Four of these plates, two by two, form the chassis of a school robot car, and pupils reuse them in other builds.
- Holes for M3 screws on a 10 mm square grid.
- From the car's centre, parts bolt on at 0 to 110 mm lengthwise and 5 to 75 mm sideways. The front and rear plates share the column of screws at 0.
- Neighbours side by side must not touch; their nearest screw rows are 10 mm apart.
- Circuit boards with bare solder joints stand 7 mm above it, and loose leads lie on it.
- The car weighs 14 N and rests on two supports 192 mm apart; the left and right plates share the load.
- The whole car may weigh 1.4 kg, so the plate must be light.
- Indoor use, with frequent screwing and unscrewing.
- 40,000 a year.

Screws from 0 to 110 mm and from 5 to 75 mm make 12 columns and 8 rows. With 4 mm from the outer holes' centres to the edge, the plate is 118 x 78 mm, and neighbours side by side stay 2 mm apart.

Bare metal under open boards invites a short, so I take 1.6 mm glass-epoxy laminate without copper, drilled, masked black and routed by a board house. It weighs about 24 g.

The holes are 3.4 mm, loose enough for M3 when a pupil's stack is slightly out. One more row and column run through the middle, so a part can also sit on the centre lines; 1.6 mm of laminate is left between those holes and their neighbours.

Strength is ample. Half the car's weight in mid-span gives 7 x 192 / 4 = 336 N mm. Across a column of nine holes 47.4 mm of width remains, so the stress is 17 MPa. The corners are rounded to 4 mm for small hands.

CAD program (build123d, mm):

```python
"""Deck plate, drawn about its own middle, which lies 55 mm lengthwise (x) and 40 mm sideways (y) from the car's centre."""

from build123d import *

PITCH = 10
HOLE = 3.4
PLATE = 1.6
DECK_SIZE, DECK_HOLES = (118, 78, 4), (12, 8)  # length, width, corner radius; columns, rows


def row(count, pitch=PITCH):
    return [(k - (count - 1) / 2) * pitch for k in range(count)]


def kit_grid(columns, rows):
    """The kit's holes: a square grid, with one more column and row through its middle."""
    return [(x, y) for x in sorted([0, *row(columns)]) for y in sorted([0, *row(rows)])]


size = DECK_SIZE
holes = kit_grid(*DECK_HOLES)
d = HOLE

with BuildPart() as plate:
    with BuildSketch():
        RectangleRounded(*size)
        if holes:
            with Locations(holes):
                Circle(d / 2, mode=Mode.SUBTRACT)
    extrude(amount=PLATE)

result = plate.part
```
